Between motor and mop of a cleaning robot sits one intermediate wheel, which turns the drive through a right angle. It runs loose on a fixed upright steel pin of 2 mm.

Heights are from the lower thrust boss. The upper boss is at 11.3, and the wheel must turn freely between the two. A right-hand, single-start brass worm, module 0.6 and pitch diameter 6.6, lies with its axis 11.1 from the pin at height 9.1. The mop's gear has 36 straight teeth, module 0.6, between heights 0.4 and 4.4, on an axis 16.2 from the pin.

The motor turns at 9,360 rpm and the mop must turn at 180, a reduction of 52. At the driver's limit the mop takes 0.3 N m, so this wheel takes 0.15. It runs in grease in a closed case. Each robot has two, the same hand on both sides: 600,000 a year.

The centre distances settle the teeth. At module 0.6, 11.1 mm from a 6.6 mm worm leaves a 15.6 mm wheel: 26 teeth. 16.2 mm from a 36-tooth gear leaves 18. Together they give 26 × 36 / 18 = 52.

Acetal runs well on brass and steel in grease, and moulding makes wheel and pinion as one piece, so no joint carries the 0.15 N m. The worm teeth see 0.15 / 7.8 mm = 19 N and the pinion 28 N.

The upper teeth are helical, at the worm's lead angle of 5.2°, on a 4 mm face centred on the worm. A helix doesn't draw from a plain mould, so that rim is moulded blank and hobbed afterwards. The straight pinion, 4.6 mm long, covers the mop gear's full face and is moulded to size. A hub between the two backs its teeth.

The bore is 2.1 mm, widened at the upper end. The wheel is 10.9 mm tall, which leaves 0.2 mm at each boss.

The model, in CadQuery:

```python
"""Worm wheel. Helical, right hand, at the worm's lead angle of 5.2 degrees; it runs in grease.

The pin is the z axis. z counts from the floor under the robot, so the lower thrust boss lies at z = 30.1."""

import math
import cadquery as cq

MODULE = 0.6
BACKLASH = 0.1
PIN_D = 2
MOP_PINION_TEETH = 18
WORM_WHEEL_TEETH = 26
WORM_D = 6.6
WORM_WHEEL_FACE = 4
WORM_ANGLE = math.degrees(math.atan(MODULE / WORM_D))
MOP_SPLIT = 39.2
MOP_LOWER = (15, 24, 5)
MOP_LOWER_Z = 24.7
PRESSURE = math.radians(20)


def polar(r, angle):
    return r * math.cos(math.radians(angle)), r * math.sin(math.radians(angle))


def lean(height, draft):
    return height * math.tan(math.radians(draft))


def evenly(count, first=0):
    return [first + 360 * k / count for k in range(count)]


def downward(z):
    """Workplane at height z that extrudes toward the floor."""
    return cq.Workplane(cq.Plane(origin=(0, 0, z), xDir=(1, 0, 0), normal=(0, 0, -1)))


def radii(teeth):
    """Root, base and tip radius."""
    pitch = MODULE * teeth / 2
    return pitch - MODULE * 1.25, pitch * math.cos(PRESSURE), pitch + MODULE


def half(teeth, r):
    """Half the angle that a tooth spans at radius r."""
    pitch, base = MODULE * teeth / 2, radii(teeth)[1]
    roll = math.acos(min(base / r, 1))
    return math.degrees(math.pi / 2 / teeth - BACKLASH / 4 / pitch + math.tan(PRESSURE) - PRESSURE - math.tan(roll) + roll)


def involute(workplane, teeth, angles, foot):
    """Involute spur teeth, 20 degrees, at the given angles, with radial sides from the base circle down to radius foot."""
    _, base, tip = radii(teeth)
    middle = base + 0.45 * (tip - base)
    wide, mid, narrow = half(teeth, base), half(teeth, middle), half(teeth, tip)
    profile = workplane.moveTo(*polar(foot, angles[-1] + wide))
    for a in angles:
        profile = (
            profile.lineTo(*polar(foot, a - wide))
            .lineTo(*polar(base, a - wide))
            .threePointArc(polar(middle, a - mid), polar(tip, a - narrow))
            .lineTo(*polar(tip, a + narrow))
            .threePointArc(polar(middle, a + mid), polar(base, a + wide))
            .lineTo(*polar(foot, a + wide))
        )
    return profile.close()


bottom, low, high = MOP_LOWER_Z + MOP_LOWER[2] + 0.6, MOP_SPLIT - WORM_WHEEL_FACE / 2, MOP_SPLIT + WORM_WHEEL_FACE / 2
twist = math.degrees(lean(WORM_WHEEL_FACE, WORM_ANGLE) / (MODULE * WORM_WHEEL_TEETH / 2))

# helical wheel
wheel = (
    involute(cq.Workplane("XY", origin=(0, 0, low)), WORM_WHEEL_TEETH, evenly(WORM_WHEEL_TEETH), radii(WORM_WHEEL_TEETH)[0])
    .twistExtrude(WORM_WHEEL_FACE, twist)
    .rotate((0, 0, 0), (0, 0, 1), -twist / 2)
)

# collar between wheel and pinion
collar = downward(low).circle(MODULE * (MOP_PINION_TEETH + 3) / 2).extrude(low - bottom - 4.6, taper=3)

# pinion: a drafted core whose flats are the tooth gaps, and drafted teeth rooted in it
root, base, _ = radii(MOP_PINION_TEETH)
flat = root * math.cos(math.radians(180 / MOP_PINION_TEETH - half(MOP_PINION_TEETH, base)))
core_d = 2 * flat / math.cos(math.pi / MOP_PINION_TEETH)
pinion = downward(bottom + 4.6).polygon(MOP_PINION_TEETH, core_d).extrude(4.6, taper=0.8)
tooth = involute(downward(bottom + 4.6), MOP_PINION_TEETH, [0], root / 2).extrude(4.6, taper=0.8)
for angle in evenly(MOP_PINION_TEETH):
    pinion = pinion.union(tooth.rotate((0, 0, 0), (0, 0, 1), angle))

# pin bore, widened inside the wheel
bore = downward(high).circle((PIN_D + 0.1) / 2).extrude(high - bottom)
recess = downward(high).circle(3 / 2).extrude(high - (MOP_SPLIT - 2), taper=2)

result = wheel.union(collar).union(pinion).cut(bore).cut(recess)
```
